The thrust bearing block of a linear stage is bolted down onto slotted aluminium profile. This part sits in the slot below it and takes two of its bolts.

- Slot, measured down from the block's seat, which is milled 0.5 into the profile's top: mouth 8.2 wide through lips 2.1 thick, their lower edges rounded 0.5; 16.5 wide below down to 5.4, then 45° sides to a floor at 9.
- Two M5 bolts, 15 apart along the slot, ending 5.8 below the seat. Each is tightened to 5.7 N m and pulls about 5.7 kN.
- The block's foot, 38 long, starts 6 before the first bolt. It lies on the seat and must touch nothing else.
- The lips are soft, so both must be loaded alike.
- It slides in from the profile's end.
- 1,200 a year, two to a stage.

Two bolts pull 11.4 kN on aluminium lips, so the bar spreads that over its length and keeps itself central. It is a T section in C45: a body 14 mm wide and 4.3 mm thick, with a neck 7.8 mm wide that fits the 8.2 mm mouth. Beyond the rounded edges each lip is covered for 2.4 mm. Over 35 mm of length the pressure is 11,400 / (2 x 2.4 x 35) = 68 MPa, and the foot above backs the lips on all but the first 4 mm.

The neck is 1.7 mm high and stays 0.4 mm below the seat, so the foot rests on the profile alone. It also lengthens the threads, of which the bolts fill 5.4 mm.

The bar is a length of bright flat with two milled rebates and two tapped holes, zinc plated.

CAD program (CadQuery, mm):

```python
"""Block nut bar. The shoulders that bear under the slot's lips lie on z = 0, 2.1 below the block's seat; the slot runs along x."""

import cadquery as cq

BOLT_PITCH = 15
BOLT_THREAD = 5
BAR_W, BAR_T, BAR_NECK = 14, 6, 7.8  # a T section: the neck centres it in the slot, so that it bears on both lips alike
BLOCK_BAR_L, BLOCK_BAR_NECK_H = 35, 1.7  # under the bearing block
BLOCK_BAR_HOLES = [-BOLT_PITCH / 2, BOLT_PITCH / 2]
length = BLOCK_BAR_L
neck_h = BLOCK_BAR_NECK_H
thread_d = BOLT_THREAD
holes = BLOCK_BAR_HOLES

bar = (
    cq.Workplane("XY")
    .rect(length, BAR_W)
    .extrude(-(BAR_T - neck_h))
    .union(cq.Workplane("XY").rect(length, BAR_NECK).extrude(neck_h))
)
bar = bar.cut(
    cq.Workplane("XY", origin=(0, 0, neck_h))
    .pushPoints([(x, 0) for x in holes])
    .circle(thread_d / 2)
    .extrude(-BAR_T)
)

result = bar
```
